- Job: hold a wet mop pad flat on the floor under a robot that also flies. Datum: floor, middle plane, depth rearward from the robot's axis.
- Pad: felt, 2.4 mm thick, about 172 × 75 mm, centred at depth 96, held up by hook-and-loop tape and changed by hand.
- Pan above: flat underside at height 10. Guide bores of 7 mm stand 72 mm either side at depth 96, up to height 54.
- A 2.2 mm screw crosses each bore at height 28, front to rear.
- Springs in the bores press down from height 54, 20 mm long when fitted, 3 N in all.
- Travel: 6 mm up, 2 mm down; it must not fall out in flight.
- It meets 4 mm door strips front first. The pan has slots 4.4 mm wide, 66 mm either side, depth 41 to 57.
- Water drips at depth 62, 56 mm to the right.
- Screws to clear or reach: 68 mm either side at depth 82, and 72 at 72.
- Make 40 a year.

Only 10 mm lies between floor and pan, and 6 mm of it is travel. The plate is therefore 1.6 mm thick, with its top at height 4. A rim 1.4 mm wide reaches 1.2 mm down round the pad and keeps it from sliding off; the hook-and-loop tape under the plate keeps it from dropping in flight.

Two 6.5 mm posts rise to height 34 and run in the bores with 0.5 mm of play, so the plate can tilt a little with the floor. Each has a slot for the cross screw. The slot's upper end meets the screw after 2 mm of drop, which holds the mop in flight; upward, the plate meets the pan first.

Two sloping skids ahead of the front edge ride up a door strip and lift the plate. They enter the pan's slots as the plate rises. A 3 mm wide groove cut through the plate spreads the water across 115 mm, and four 7 mm holes clear the screws.

Sintered PA12 grows posts and skids with the plate; it is sealed against water.

CAD program (CadQuery, mm):

```python
"""Mop carrier. Floats on two posts under light springs; its skids lift it over a sill."""

import math
import cadquery as cq

FLOOR = 10
WALL = 1.4
MOP_W, MOP_FRONT, MOP_BACK, MOP_T, MOP_Z, NOZZLE = 176, 57, 135, 1.6, 2.4, (-56, 62)
MOP_POST_X = 72
MOP_POST_D = 6.5
MOP_POST_TOP = 34
MOP_SCREW_Z = 28
MOP_SINK = 2
SKID_X = 66
SKID_L = 15
MOP_Y, MOP_LIFT = (MOP_FRONT + MOP_BACK) / 2, FLOOR - MOP_Z - MOP_T
both = lambda *points: [(s * x, y) for x, y in points for s in (1, -1)]
MOP_POSTS = both((MOP_POST_X, MOP_Y))
HOUSING_SCREWS = both((38, -73), (26, 20), (68, 82))
DIAGONALS = (45, 135, 225, 315)
BOLT_OUT = 102
sin, cos = (lambda a, f=f: f(math.radians(a)) for f in (math.sin, math.cos))
polar = lambda r, a: (r * cos(a), r * sin(a))

PILLARS = [polar(BOLT_OUT, a) for a in DIAGONALS]


def mop_plate(z0, z1, inset=0.0):
    return (
        cq.Workplane("XY", origin=(0, MOP_Y, z0))
        .rect(MOP_W - 2 * inset, MOP_BACK - MOP_FRONT - 2 * inset)
        .extrude(z1 - z0)
        .edges("|Z")
        .fillet(18 - inset)
    )


top = MOP_Z + MOP_T
carrier = mop_plate(MOP_Z / 2, top)
carrier = carrier.cut(mop_plate(0, MOP_Z, WALL))  # the pad lies within a rim

skid = [
    (MOP_FRONT + 1, MOP_Z / 2),
    (MOP_FRONT - 2, MOP_Z / 2),
    (MOP_FRONT - SKID_L, FLOOR - 2),
    (MOP_FRONT - SKID_L, FLOOR - 0.5),
    (MOP_FRONT - 6, FLOOR - 2.5),
    (MOP_FRONT - 0.5, top),
    (MOP_FRONT + 1, top),
]
for x in (SKID_X, -SKID_X):
    carrier = carrier.union(
        cq.Workplane("YZ", origin=(x, 0, 0)).polyline(skid).close().extrude(1.7, both=True)
    )

posts = (
    cq.Workplane("XY", origin=(0, 0, top))
    .pushPoints(MOP_POSTS)
    .circle(MOP_POST_D / 2)
    .extrude(MOP_POST_TOP - top)
)
carrier = carrier.union(posts).faces(">Z").edges().chamfer(0.6)

# the screw in this slot keeps the mop on in flight
slot_z0, slot_z1 = MOP_SCREW_Z - MOP_LIFT - 2, MOP_SCREW_Z + 1.1 + MOP_SINK
carrier = carrier.cut(
    cq.Workplane("XY", origin=(0, 0, slot_z0))
    .pushPoints(MOP_POSTS)
    .rect(2.6, 8)
    .extrude(slot_z1 - slot_z0)
)

carrier = carrier.cut(
    cq.Workplane("XY")
    .center(0, NOZZLE[1])
    .slot2D(-2 * NOZZLE[0] + 3, 3)  # spreads the water over the pad
    .extrude(top)
)
carrier = carrier.cut(
    cq.Workplane("XY")
    .pushPoints(HOUSING_SCREWS[4:] + PILLARS[:2])
    .circle(3.5)
    .extrude(top)
)

result = carrier
```
